Design the rear half of a toy robot's left shoulder ball. With the front half it clamps the shaft tang from the trunk and traps the head of the arm's link. The datum is the ball's centre; the halves meet on the plane across the robot.

- Trunk collar: end face 11.7 mm inward, 14 across; the ball turns against it.
- Tang: 8.6 high x 4.6 thick at 11.7 inward, 4.36 thick at the centre, ending 2.8 past it; a 2.8 hole through its thickness at the centre passes the screw.
- Front half: boss 5.4 across, its face 2.18 in front of the seam, for a 2.6 x 12 screw from behind, head 4.9 across.
- Upper arm: points 42 degrees outward from straight down; its sleeve ends 9.35 from the centre.
- Link: neck 8 wide x 7 fore and aft; head 11 fore and aft, lying 5.2 to 7.6 from the centre.
- A horn on the chest passes 14 from the centre.
- Pull along the arm: 67 N.
- Visible, handled by children; 100,000 a year.

This half has to be a skin, a clamp and a trap at once, so I make it a hollow ABS half ball, moulded and parted on the seam. Its radius is 13.4 mm, inside the horn's 14, and its wall is 1.6.

Two flats are cut on it. The one at 11.6 clears the collar by 0.1; the one at 9.3 meets the sleeve. Each leans one degree so that the half leaves the mould.

An 8 mm post comes down to 2.18 from the seam and presses on the tang. The screw's head sinks in a 5.4 mm well with a 1.6 mm floor, and the screw reaches 6 mm into the front half's boss. The last 2 are its point, so about 4 mm of full thread holds.

The link's neck passes a slot 8.1 wide and 3.55 deep. Its head overhangs that by 1.95 mm, so half of 67 N presses with about 2 N/mm².

The gate needs a place where nothing rubs. A small flat in the armpit, 13.1 below the centre, takes it.

CAD program (FreeCAD, mm):

```python
"""Left shoulder back."""

import math
import FreeCAD as App
import Part
from FreeCAD import Vector

DRAFT = 0.6  # on ribs, bosses and bores
CLEAR, WELL, FLOOR = 2.8, 5.4, 1.6  # tapping screw 2.6 with its well
WELL_WALL = 1.3  # wall round a well
SHOULDER_R = 13.4
SHOULDER_WALL = 1.6
SHOULDER_FACETS = (11.6, 9.3)  # flats on the ball, toward the chest and toward the upper arm
SHOULDER_LAND = 13.1  # a small flat in the armpit takes the gate, away from the faces that rub
TANG = (8.6, 4.6)
SPLAY = 42
ELBOW_LINK_T = 8


def tan(degrees):
    return math.tan(math.radians(degrees))


def rect(x0, x1, z0, z1, y, grow=0):
    """A closed rectangular wire across the y axis, moved out by grow."""
    x0, x1, z0, z1 = x0 - grow, x1 + grow, z0 - grow, z1 + grow
    return Part.makePolygon([Vector(x0, y, z0), Vector(x1, y, z0), Vector(x1, y, z1), Vector(x0, y, z1), Vector(x0, y, z0)])


def prism(x0, x1, z0, z1, a, b, draft):
    """A rectangle extruded along y from a to b; it widens on the way by the draft."""
    return Part.makeLoft([rect(x0, x1, z0, z1, a), rect(x0, x1, z0, z1, b, (b - a) * tan(draft))], True, True)


def pin(d, a, b, draft=0):
    """A round feature along the y axis from a, where it is d across, to b."""
    start, way = Vector(0, a, 0), Vector(0, 1, 0)
    if draft:
        return Part.makeCone(d / 2, d / 2 + (b - a) * tan(draft), b - a, start, way)
    return Part.makeCylinder(d / 2, b - a, start, way)


def splayed(shape):
    """From the left upper arm's frame (x its elbow's axis, z up the arm) to the robot's."""
    return shape.rotated(Vector(0, 0, 0), Vector(0, 1, 0), -SPLAY)


def half_ball(r):
    ball = Part.makeSphere(r, Vector(0, 0, 0), Vector(0, 0, 1), 0, 90, 360)
    turn = App.Rotation(Vector(0, 1, 0), -73) * App.Rotation(Vector(1, 0, 0), -90)
    ball.Placement = App.Placement(Vector(0, 0, 0), turn)
    return ball


def facets(less):
    a, b = (f - less for f in SHOULDER_FACETS)
    return [prism(-20, -a, -15, 15, 0, 15, 1), splayed(prism(-15, 15, -20, -b, 0, 15, 1))]


TANG_GRIP = TANG[1] / 2 - SHOULDER_FACETS[0] * tan(DRAFT)


def make_left_shoulder_back():
    """The rear half of the left shoulder ball: it clamps the shaft's tang and traps the head of the arm's link."""
    ball = half_ball(SHOULDER_R)
    for facet in facets(0):
        ball = ball.cut(facet)
    ball = ball.cut(prism(-15, 15, -20, -SHOULDER_LAND, 0, 15, 1))

    hollow = half_ball(SHOULDER_R - SHOULDER_WALL)
    for facet in facets(SHOULDER_WALL):
        hollow = hollow.cut(facet)
    post = pin(WELL + 2 * WELL_WALL, TANG_GRIP, 15, DRAFT)
    ball = ball.cut(hollow.cut(post))

    wide = TANG[0] + 0.1
    ball = ball.cut(Part.makeBox(8, 1 + TANG[1] / 2 + 0.05, wide, Vector(-15, -1, -wide / 2)))
    wide = ELBOW_LINK_T + 0.1
    ball = ball.cut(splayed(Part.makeBox(wide, 1 + 3.55, 8, Vector(-wide / 2, -1, -14))))

    # The well for a screw's head and its clearance hole
    ball = ball.cut(pin(WELL, TANG_GRIP + FLOOR, 15, DRAFT))
    return ball.cut(pin(CLEAR, TANG_GRIP - 1, TANG_GRIP + 2))


result = make_left_shoulder_back()
Part.show(result)
```
